Forty rollers, 5 mm in diameter and 4.9 long, run on an 80 mm circle in a robot joint's output bearing. They lean 45° outward and inward in turn. We need something between each pair to stop them rubbing and skewing: 40 per bearing, 120,000 a year.

The raceway is a square channel 5 mm wide, standing on its corner. Where neighbouring rollers come closest, their axes are 6.26 mm apart and cross at right angles. The piece sits there and leans half a pitch, 4.5°, to each roller. It carries only the push of one roller on the next, at about 40 rpm, in grease.

Leave at least 1 mm free around the whole circle for swelling. Pieces are dropped in by hand through the open half of the raceway.

Moulded PA6 suits 120,000 small pieces a year that slide on steel in grease. The mould parts through the web, so each half forms one saddle.

The two saddles are cylinders of 2.6 mm radius, just over the roller's 2.5, and cross at right angles like the rollers. The web between them is 1.2 mm. Roller and web take 5 + 1.2 = 6.2 of the 6.26 mm available, which leaves 40 × 0.058 = 2.3 mm around the circle for swelling.

The outline is a 4.3 mm square with 0.6 mm corners. In the square channel it cannot turn, so the saddles stay in line with their rollers. The 0.35 mm on each side lets it lean and seat on both. It is 2.9 mm thick, which makes each saddle 0.85 mm deep. A 1.5 mm hole through the web holds grease.

The square also goes in a quarter turn wrong, with both saddles across their rollers. The rollers then ride on the saddles' rims, 2 × 0.85 = 1.7 mm further apart. One such piece still lets the last roller in, but leaves only 0.6 mm of the 2.3, less than the 1 mm needed. So before the raceway is closed, push all rollers and pieces together: the gap that opens must be about 2.3 mm.

The part in build123d (millimetres):

```python
"""Roller spacer. Square like the raceway, which keeps its two crossed saddles in line with the rollers."""

from build123d import *

SPACER_W, SPACER_T, SPACER_CORNER, SPACER_HOLE = 4.3, 2.9, 0.6, 1.5  # narrow enough to lean and seat both rollers
SPACER_WEB, SADDLE_R = 1.2, 2.6  # pushed together, rollers and spacers leave 2.3 of their circle free for the polyamide to swell

with BuildPart() as spacer:
    with BuildSketch():
        RectangleRounded(SPACER_W, SPACER_W, SPACER_CORNER)
    extrude(amount=SPACER_T / 2, both=True)
    for way, rotation in ((1, (90, 0, 0)), (-1, (0, 90, 0))):
        with Locations((0, 0, way * (SPACER_WEB / 2 + SADDLE_R))):
            Cylinder(SADDLE_R, 2 * SPACER_W, rotation=rotation, mode=Mode.SUBTRACT)
    Hole(SPACER_HOLE / 2)  # holds grease

result = spacer.part
```
